This is the top covering of the middle section of an uncrewed aircraft's wing. Datum: the leading edge, y aft and z up, in mm.

1. The section is 1,040 long across the aircraft, with the same profile throughout.
2. Outer profile: from 0, 0 to a crest 106 high at y 234, down to 21 at y 658, then curving down to the lower skin, whose inner face lies at z -20.5. The edge ends at y 776.
3. The lower skin meets it edge to edge at the leading edge, over a strip bonded behind both.
4. Ribs at 130, 320 and 515 each side of the middle, nine stringers, and a rear spar at y 627 are bonded inside. The stringers stand 50 apart from y 85 to 385, then at 440 and 505.
5. Suction at limit load: about 1.2 kPa, with compression along the span from wing bending.
6. Black paint, sun, -10 to +40 °C. The spar tubes inside are aluminium.
7. 24 a year.

The profile doesn't change along the span, so the sheet curves one way only. It can be laser-cut flat and rolled, with no forming tool. Only the reverse bend into the rear lap, which tightens to a radius of about 6 mm, is too tight for the rolls and is folded on a press brake.

Aluminium 5052-H32 rolls without cracking and grows with heat like the tubes inside, which spares the glue lines under black paint. At 0.5 mm, a flat strip between stringers 50 mm apart buckles at about 3.6 x 70,000 x (0.5/50)² = 25 MPa. At 0.4 mm it would be 16 MPa. Behind y 385 the strips are wider: the one of 55 mm buckles at 21 MPa, the one of 65 mm at 15 MPa, and the nearly flat one of 122 mm before the rear spar at only 4 MPa. A tenth stringer at y 566 would bring that one to 17 MPa. The curve helps further forward, but as drawn the last strip is likely to buckle before limit load; elsewhere buckling remains possible, and all of it should be tested.

At the leading edge the rim stops 0.08 mm short of the parting plane, so the two skins never hold each other apart. At the rear the last 10 mm lie flat on the lower skin over a 0.15 mm glue line; that lap closes the trailing edge without a separate strip. There are no openings, so the compression side stays whole.

The model, in FreeCAD:

```python
"""Centre upper skin. Its leading edge stands at y = 1900, z = 0; x runs along the span from the aircraft's middle."""

import FreeCAD as App
import Part
from FreeCAD import Vector

BOND = 0.15  # glue line
SEAM = 0.08  # a rim stands this far from its parting plane
JOINT = 520
FLAT, WEDGE = 21, 122  # depth below the parting plane, length of the wedge
ROOT_EDGE, ROOT_CHORD, ROOT_HIGH, CREST = 1900, 780, 106, 0.3
WING_WALL = 0.5
EDGE_LAP, EDGE_END = 2 * WING_WALL + BOND - FLAT, 118  # the fixed trailing edge, from the hinge line: the skins end in a bonded lap
FIXED_EDGE = ((0, FLAT), (24, FLAT - 24 * FLAT / WEDGE), (96, EDGE_LAP), (108, EDGE_LAP))
SPAR_Y = 2120


def eased(points, wall):
    """Thirteen points along a cubic curve, moved in by the wall, and the curve's direction at each."""
    a, b, c, d = [Vector(-JOINT, ROOT_EDGE + y, z) for y, z in points]
    spots, ways = [], []
    for k in range(13):
        t, s = k / 12, 1 - k / 12
        way = ((b - a) * (s * s) + (c - b) * (2 * s * t) + (d - c) * (t * t)) * 0.25
        inward = Vector(0, way.z, -way.y)
        inward.normalize()
        ways.append(way)
        spots.append(a * s**3 + b * (3 * s * s * t) + c * (3 * s * t * t) + d * t**3 + inward * wall)
    return spots, ways


def spline(spots, ways):
    """A smooth cubic spline through evenly timed points, with the first and last of the ways as its end slopes."""
    slopes = list(ways)
    for _ in range(40):
        for k in range(1, len(spots) - 1):
            slopes[k] = ((spots[k + 1] - spots[k - 1]) * 3 - slopes[k - 1] - slopes[k + 1]) * 0.25
    poles = [spots[0]]
    for k, (spot, slope) in enumerate(zip(spots, slopes)):
        if k > 0:
            poles.append(spot - slope * (1 / 3))
        if k < len(spots) - 1:
            poles.append(spot + slope * (1 / 3))
    poles.append(spots[-1])
    curve = Part.BSplineCurve()
    curve.buildFromPolesMultsKnots(poles, [4] + [2] * (len(spots) - 2) + [4], [float(k) for k in range(len(spots))], False, 3)
    return curve.toShape()


def foil_curves(chord, high, wall):
    """The upper side of the aerofoil from the leading edge back: the nose, and the run down to the wedge."""
    crest, run = CREST * chord, (1 - CREST) * chord - WEDGE
    nose = ((0, 0), (0, 0.5 * high), (0.35 * crest, high), (crest, high))
    back = ((crest, high), (crest + 0.35 * run, high), (crest + 0.8 * run, FLAT + 0.2 * run * FLAT / WEDGE), (crest + run, FLAT))
    return [eased(nose, wall), eased(back, wall)]


def edge_curve(hinge, wall):
    """The fixed trailing edge's upper face, from the hinge line down to the lap."""
    return eased([(hinge + y, z) for y, z in FIXED_EDGE], wall)


def wing_side(wall):
    """The upper side of the wing with its drooped trailing edge."""
    return foil_curves(ROOT_CHORD, ROOT_HIGH, wall) + [edge_curve(ROOT_CHORD - WEDGE, wall)]


outer, inner = wing_side(0), wing_side(WING_WALL)
rear = ROOT_EDGE + ROOT_CHORD - WEDGE + EDGE_END

outer_end, inner_end = outer[-1][0][-1], inner[-1][0][-1]
lap = Part.makePolygon([
    outer_end,
    Vector(-JOINT, rear, outer_end.z),
    Vector(-JOINT, rear, inner_end.z),
    inner_end,
])
edges = [spline(*curve) for curve in outer]
edges += lap.Edges
edges += [spline(*curve) for curve in reversed(inner)]
edges.append(Part.makeLine(inner[0][0][0], outer[0][0][0]))
profile = Part.Wire(edges)
skin = Part.makeLoft([profile, profile.translated(Vector(2 * JOINT, 0, 0))], True, True)

# Behind the spar, the wing's upper skin droops below the parting plane.
below = Part.makeBox(2 * JOINT + 20, SPAR_Y - ROOT_EDGE + 10, 50 + SEAM, Vector(-JOINT - 10, ROOT_EDGE - 10, -50))

result = skin.cut(below)
Part.show(result)
```
